A 30 kg spraying drone lands on two level runners, and this is one of them. Two leg fittings hold it, 69 mm to each side of its middle. Each has a 16.2 mm cross bore, is 24 mm wide along the runner, and has an M3 screw that crosses the bore at 17° from level. Bought rubber plugs close the ends, with heads 3 mm thick; over them the runner measures 460 mm. In the worst landing the drone comes down at 0.5 m/s on the four ends of its runners, and nothing may stay bent. It works on wet soil and stubble, and 400 are needed a year.

The ends act as springs. Each overhangs its fitting by 230 − 81 = 149 mm and must absorb ½ × 30 × 0.5² / 4 = 0.94 J. A 16 x 1 mm aluminium tube gives 86 N/mm there, so the force peaks at 403 N and the moment at 60 N m, which is 360 MPa.

6061 yields at about 276 MPa and would stay bent. With a 2 mm wall it would only just reach its limit, at nearly twice the weight. 7075-T6 yields near 500 MPa, so it is chosen, and anodised against wet soil.

The tube is sawn to 454 mm, which leaves room for the two plug heads. Two pairs of 3.1 mm holes, 69 mm from the middle, let the M3 screws through. The screws lie only 17° from level, so the holes are close to the neutral axis when the ends bend upward.

CAD program (build123d, mm):

```python
"""Skid, drawn along X from one sawn end, so its middle lies at X = 227. The screw holes run along Z, which lies 17° from level on the drone."""

from build123d import *

SKID_D = 16
SKID_WALL = 1
KEY_HOLE = 3.1
LEG_Y = 69
SKID_OVERALL = 460
SKID_PLUG_HEAD = 3
SKID_L = SKID_OVERALL - 2 * SKID_PLUG_HEAD
SKID_HOLES = [(SKID_L / 2 + y, KEY_HOLE, (0, 0, s)) for y in (-LEG_Y, LEG_Y) for s in (-1, 1)]
d = SKID_D
wall = SKID_WALL
length = SKID_L
holes = SKID_HOLES

with BuildPart() as piece:
    with BuildSketch(Plane.YZ):
        Circle(d / 2)
        Circle(d / 2 - wall, mode=Mode.SUBTRACT)
    extrude(amount=length)
    for x, hole, way in holes:
        add(Solid.make_cylinder(hole / 2, d, Plane((x, 0, 0), z_dir=way)), mode=Mode.SUBTRACT)

result = piece.part
```
